- Needed: a softly held place for three antennas at the tail of a small indoor drone. Three of these parts a year.
- Datum: on the floor, midway between two M2 screws at (±10, 0); y aft, z up. A bracket's feet, 5 x 5 mm, clamp this part there and leave it 2 mm of height.
- The floor ends at y = 26.75. Standoffs, 5 mm across, stand at (±12.75, 9.25).
- Power leads run aft along the middle of the floor and rise near y = 16 to 19.
- The antennas sit in silicone grommets with a 3 mm waist, made for a 1.2 mm wall.
- The two receiver antennas lie level, pointing aft and outward at 90 degrees to each other. The video antenna points up and aft at 45 degrees.
- Load: the antennas, 1 g in all, and an occasional snag.

The antennas belong behind everything else, but the only screws are 26 mm ahead. Two rails, 3 mm wide and 2 mm thick, run aft from the screws and leave the middle open for the power leads. Over the rails the part is 19 mm wide, which clears the standoffs by 0.75 mm on each side.

At the tail the rails meet in a prow, 8 mm high with 1.2 mm walls to suit the grommets. Its two wings stand at 45 degrees, so holes square to them set the receiver's antennas at 90 degrees. On top, a lip leans forward at 45 degrees and points the video antenna up and aft.

I print it in PETG, flat on the rails. A 45 degree lean prints without support, so the lip costs nothing extra. A snagged antenna bends its grommet first.

The part in CadQuery (millimetres):

```python
"""Antenna holder. Two rails run aft from under the bracket's feet to a prow, which holds three grommets. Its wings set the receiver's antennas in a V
of 90 degrees, and its lip stands the video antenna up at 45. Its origin lies under the tip of the prow."""

import math
import cadquery as cq

M2_CLEAR = 2.2
STACK, BAY_Y = 20, 31.75            # pitch of the two M2 screws; BAY_Y and PROW_Y count aft from the middle of the drone
POST_D = 5
FC_T = 1.2
GROMMET_WAIST = 3
HOLDER_T, HOLDER_W, HOLDER_RAIL = 2, 19, 3
PROW_Y, PROW_NOSE, PROW_H, PROW_DEEP, PROW_LEAN = 68, 7, 8, 9, 5.2
ANTENNA_Z = 4.6
BRACKET_Y = BAY_Y + STACK / 2
WING = (HOLDER_W - PROW_NOSE) / 2
ANTENNAS = [((0, -PROW_LEAN / 2, PROW_H + PROW_LEAN / 2), (0, 1, 1)), *[((side * (PROW_NOSE + WING) / 2, -WING / 2, ANTENNA_Z), (side, 1, 0)) for side in (-1, 1)]]

ears, skew = BRACKET_Y - PROW_Y, FC_T / math.sqrt(2)
side = [(HOLDER_W / 2, ears), (HOLDER_W / 2, -WING), (PROW_NOSE / 2, 0)]
outline = side + [(-x, y) for x, y in reversed(side)]


def frame(wall, height):
    """The outline as a wall that stands on the ground."""
    room = cq.Workplane("XY").polyline(outline).close().offset2D(-wall, "intersection").extrude(height)
    return cq.Workplane("XY").polyline(outline).close().extrude(height).cut(room)


ear_plane = cq.Workplane("XY", origin=(0, ears, 0))
gap = ear_plane.rect(HOLDER_W - 2 * HOLDER_RAIL, 4 * HOLDER_RAIL).extrude(HOLDER_T)
feet = ear_plane.rarray(STACK - 1, 1, 2, 1).rect(POST_D + 1, POST_D).extrude(HOLDER_T).edges("|Z").fillet(1)
screws = cq.Workplane("XY", origin=(0, ears, 0)).rarray(STACK, 1, 2, 1).circle(M2_CLEAR / 2).extrude(HOLDER_T)
rails = frame(HOLDER_RAIL, HOLDER_T).cut(gap).union(feet).cut(screws)

prow = frame(FC_T, PROW_H).intersect(cq.Workplane("XY").rect(2 * HOLDER_W, 2 * PROW_DEEP).extrude(PROW_H))
lip = (
    cq.Workplane("YZ")
    .polyline([(0, PROW_H), (-PROW_LEAN, PROW_H + PROW_LEAN), (-PROW_LEAN - skew, PROW_H + PROW_LEAN - skew), (-skew, PROW_H - skew)])
    .close()
    .extrude(PROW_NOSE / 2, both=True)
)

holder = rails.union(prow).union(lip)
for seat, way in ANTENNAS:
    holder = holder.cut(cq.Workplane(cq.Plane(origin=seat, normal=way)).circle(GROMMET_WAIST / 2).extrude(-(FC_T + 0.1)))

result = holder
```
